The left front limb of a small automaton sweeps fore and aft and also lifts. This block is the joint between body and limb. 400 a year.

Datum: the sweep axis (upright) at the height of the lift axis; x out along the arm, y toward the tail.
- Turns on a Ø2.95 steel shoulder, 7.5 mm long, rising from z = −3.3 to a Ø3.8 head
- Lift axis: along y at x = 5. The arm is a 1.6 mm plate with a Ø2.1 eye and a 2.3 mm end radius; it swings −17° to 21°
- Elbow link: pivots at x = 5, z = 6 on the face y = 3.35, by an M1.6 screw
- Steering link: ball centre at (4.3, 6.8, 1.4), 4 mm long, its axis leaning 55° outward from upright, M1.6 screw
- Room: 12 mm radius up to z = 2, then 9.3 mm up to z = 9.5
- Loads if the limb is held: 10 N each at the lift axis and the elbow link, 26 N at the ball

Four axes meet within a 12 mm radius, in three directions. A solid milled block holds their positions better than anything built up from sheet, and brass C360 runs well on the steel shoulder.

The body is 6.7 mm wide and 7.4 mm high on the Ø3 sweep bore, so 0.1 mm of the shoulder's length is left as play. The blend at the foot of the cheeks has a radius of only 0.7 mm, so that it starts 2 mm from the sweep axis and clears the edge of the screw's head, 1.9 mm out. A 1.1 mm blend would start at 1.6 mm, stand 0.04 mm high under that edge and leave only 0.06 mm of play. A fork 1.7 mm wide takes the 1.6 mm arm between 2.5 mm cheeks. Its root clears the arm's end by 0.4 mm and leaves only 0.8 mm to the sweep bore, which is the thinnest wall here. A reamed Ø2 seat through both cheeks takes a pressed lift pin, on which the arm's Ø2.1 eye runs.

The cheeks rise to z = 8.3 and are tapped M1.6 for the elbow link. A lug 3.6 mm wide and 3 mm thick, leaning 55°, gives the steering ball a square seat and its screw a thread. The fork is sawn and the sweep bore reamed in a jig.

The model, in FreeCAD:

```python
"""Left shoulder block."""

import math

import FreeCAD as App
import Part
from FreeCAD import Vector

M16 = 1.6
PIN_SEAT = 2
SIDE_PLAY = 0.1
BALL = (4, 4, 2.6, 1.65)
SWEEP_SCREW = (3, 7.5, 2, 0.4, 3.1, 0.8, 3.8, 1)
LIFT_OFFSET = 5
BLOCK_W, BLOCK_Z, BLOCK_BACK, BLOCK_NOSE, BLOCK_BLEND = 6.7, (-3.2, 4.2), -2.6, 2.3, 0.7  # BLOCK_BLEND: clears the sweep screw's head
LUG_BALL, LUG_LEAN, LUG_W, LUG_T = (4.3, 6.8, 1.4), 55, 3.6, 3  # the ball of the steering link, and the lug under it
ANCHOR_Z = 6
CORE_T = 1.6
CORE_R = 2.3
FORK_ROOT, LUG_L = LIFT_OFFSET - CORE_R - 0.4, LUG_BALL[1] + LUG_W / 2 - BLOCK_W / 2

BALL_ON_BLOCK = App.Placement(Vector(*LUG_BALL), App.Rotation(Vector(0, 1, 0), LUG_LEAN))


def block_outline(blend=BLOCK_BLEND):
    front, back, top = LIFT_OFFSET + BLOCK_NOSE, LIFT_OFFSET - BLOCK_NOSE, ANCHOR_Z + BLOCK_NOSE
    bottom, shoulder = BLOCK_Z
    diagonal = math.sqrt(0.5)

    def point(x, z):
        return Vector(x, -BLOCK_W / 2, z)

    def line(a, b):
        return Part.LineSegment(a, b).toShape()

    def arc(a, b, c):
        return Part.Arc(a, b, c).toShape()

    nose_start = point(front - BLOCK_NOSE, bottom)
    nose_mid = point(front - BLOCK_NOSE * (1 - diagonal), bottom + BLOCK_NOSE * (1 - diagonal))
    nose_end = point(front, bottom + BLOCK_NOSE)
    blend_start = point(back, shoulder + blend)
    blend_mid = point(back - blend * (1 - diagonal), shoulder + blend * (1 - diagonal))
    blend_end = point(back - blend, shoulder)

    return Part.Face(Part.Wire([
        line(point(BLOCK_BACK, bottom), nose_start),
        arc(nose_start, nose_mid, nose_end),
        line(nose_end, point(front, ANCHOR_Z)),
        arc(point(front, ANCHOR_Z), point(LIFT_OFFSET, top), point(back, ANCHOR_Z)),
        line(point(back, ANCHOR_Z), blend_start),
        arc(blend_start, blend_mid, blend_end),
        line(blend_end, point(BLOCK_BACK, shoulder)),
        line(point(BLOCK_BACK, shoulder), point(BLOCK_BACK, bottom)),
    ]))


def left_block():
    block = block_outline().extrude(Vector(0, BLOCK_W, 0))

    # lug for the steering link
    lug = Part.makeBox(LUG_W, LUG_L, LUG_T, Vector(-LUG_W / 2, LUG_W / 2 - LUG_L, -LUG_T))
    lug = lug.cut(Part.makeCylinder(M16 / 2, LUG_T, Vector(0, 0, -LUG_T)))
    lug.Placement = BALL_ON_BLOCK * App.Placement(Vector(0, 0, -BALL[1] / 2), App.Rotation())
    block = block.fuse(lug).removeSplitter()

    # fork for the arm's plate
    fork_w = CORE_T + SIDE_PLAY
    block = block.cut(Part.makeBox(10, fork_w, 30, Vector(FORK_ROOT, -fork_w / 2, -15)))

    block = block.cut(Part.makeCylinder(SWEEP_SCREW[0] / 2, 30, Vector(0, 0, -15)))
    across = Vector(0, 1, 0)
    block = block.cut(Part.makeCylinder(PIN_SEAT / 2, BLOCK_W, Vector(LIFT_OFFSET, -BLOCK_W / 2, 0), across))
    block = block.cut(Part.makeCylinder(M16 / 2, BLOCK_W, Vector(LIFT_OFFSET, -BLOCK_W / 2, ANCHOR_Z), across))
    return block.removeSplitter()


result = left_block()
Part.show(result)
```
